Cells in a small open dish need air but no dust. Design the cover, 500,000 a year, with no hand trimming. The datum is the plane of the dish's rim.
- Rim: 36.1 mm outside, 34.4 mm inside; the wall below narrows by 3° a side.
- Air must pass with the cover at any rotation, and nothing may fall straight in.
- It must lift off without picking up an empty dish of 0.017 N.
- Room: at most 4.5 mm below the datum, to leave the wall free to grip, and 3.2 mm above it.
- Another dish stands on top and must be kept central. Its foot is a ring 32.4 mm across on its centre line, 0.6 mm wide and 0.2 mm high; above that its base is 35.0 mm across.
- Loads: 0.72 N from a stack, 10 N from a thumb in the middle.
- Transparent, for humid air at 37 °C.

Any snap or friction could lift so light a dish, so the cover simply rests on the rim. Three lugs cannot rock and hold the ceiling 0.3 mm above the rim for air. They reach in to a radius of 16.2 mm, so they still bear when the cover sits 0.5 mm off centre.

The skirt hangs 2.9 mm below the rim and makes air enter upwards. Its lowest 1.6 mm flares to 37.8 mm inside to find the rim.

It is injection moulded in clear medical polystyrene with an even 0.8 mm wall. A 10 N thumb gives about 20 MPa in an edge-supported disc of that thickness, half the material's strength; three-point support adds to this, so it needs a test.

On top, a ring 35.5 mm inside and 0.6 mm high catches the next base by 0.4 mm. A gap in the ring holds the gate's 0.1 mm pad, which stays below that base and needs no trimming.

CAD program (CadQuery, mm):

```python
"""Lid, the way up it lies on the dish: z = 0 is the skirt's lower edge, and the plane of the dish's rim is at z = 2.9."""

from math import radians, tan
import cadquery as cq

DRAFT = 3
TOP_D, MOUTH_D, LID_H = 38.6, 39.4, 4.0
LID_WALL = 0.8
FLARE_H = 1.6
TOP_FILLET, CEILING_FILLET, KNEE_FILLET = 0.6, 0.4, 1.0
RING_D, RING_W, RING_H, RING_GAP = 36.1, 0.6, 0.6, 22  # as wide as the foot; takes the next dish's base in a stack
LUGS, LUG_W, LUG_TIP_R = 3, 0.9, 16.2
VENT = 0.3  # the lugs' height
RIB_DRAFT = 10
EDGE_FILLET, ROOT_FILLET = 0.2, 0.2
PIP_D = 1.2  # the valve gate's pad, in the gap of the ring
PIP_H = 0.1  # lower than foot and ring, so that no gate mark bears


def lean(height, angle=DRAFT):
    return height * tan(radians(angle))


CEILING_Z = LID_H - LID_WALL


def rib(d, width, z, height):
    """The section of a drafted ring on the face at z: root, crest, crest, root, outward."""
    crest = width - 2 * lean(abs(height), RIB_DRAFT)
    return [((d - width) / 2, z), ((d - crest) / 2, z + height), ((d + crest) / 2, z + height), ((d + width) / 2, z)]


def gap(z, d, height, angle):
    """The room that breaks a ring on the face at z and leaves it drafted ends."""
    return (
        cq.Workplane("XY", origin=(0, 0, z + height))
        .polyline([(0, 0), (d, -lean(d, angle / 2)), (d, lean(d, angle / 2))])
        .close()
        .extrude(-height, taper=RIB_DRAFT)
    )


def pip(z, d):
    """The gate's pad, in the middle of that gap."""
    return cq.Workplane("XY", origin=(d / 2, 0, z)).circle(PIP_D / 2).extrude(PIP_H, taper=RIB_DRAFT)


ring = rib(RING_D, RING_W, LID_H, RING_H)
top, mouth = (TOP_D / 2, LID_H), (MOUTH_D / 2 - LID_WALL, 0)
knee_r = TOP_D / 2 + lean(LID_H - FLARE_H)
knee_in, knee_out = (knee_r - LID_WALL, FLARE_H), (knee_r, FLARE_H)
ceiling_r = TOP_D / 2 - LID_WALL + lean(LID_WALL)

# Ceiling, flared skirt, and top with its stacking ring
section = cq.Sketch().polygon([
    (0, CEILING_Z), (ceiling_r, CEILING_Z), knee_in, mouth,
    (MOUTH_D / 2, 0), knee_out, top, *reversed(ring), (0, LID_H), (0, CEILING_Z),
])
for (x, z), radius in [
    (top, TOP_FILLET),
    (knee_in, KNEE_FILLET),
    (knee_out, KNEE_FILLET),
    (ring[0], ROOT_FILLET),
    (ring[-1], ROOT_FILLET),
    (mouth, EDGE_FILLET),
    ((ceiling_r, CEILING_Z), CEILING_FILLET),
]:
    section = section.vertices(cq.selectors.NearestToPointSelector((x, z, 0))).fillet(radius).reset()
lid = cq.Workplane("XZ").placeSketch(section).revolve(360, (0, 0, 0), (0, 1, 0))

# Gap in the ring, with the gate
lid = lid.cut(gap(LID_H, RING_D, RING_H, RING_GAP)).union(pip(LID_H, RING_D))

# Vent lugs, which run out into the skirt
lug_end_r = ceiling_r + LUG_W / 2 + EDGE_FILLET
lugs = (
    cq.Workplane("XY", origin=(0, 0, CEILING_Z))
    .polarArray((LUG_TIP_R + lug_end_r) / 2, 0, 360, LUGS)
    .slot2D(lug_end_r - LUG_TIP_R, LUG_W)
    .extrude(-VENT, taper=RIB_DRAFT)
)

result = lid.union(lugs)
```
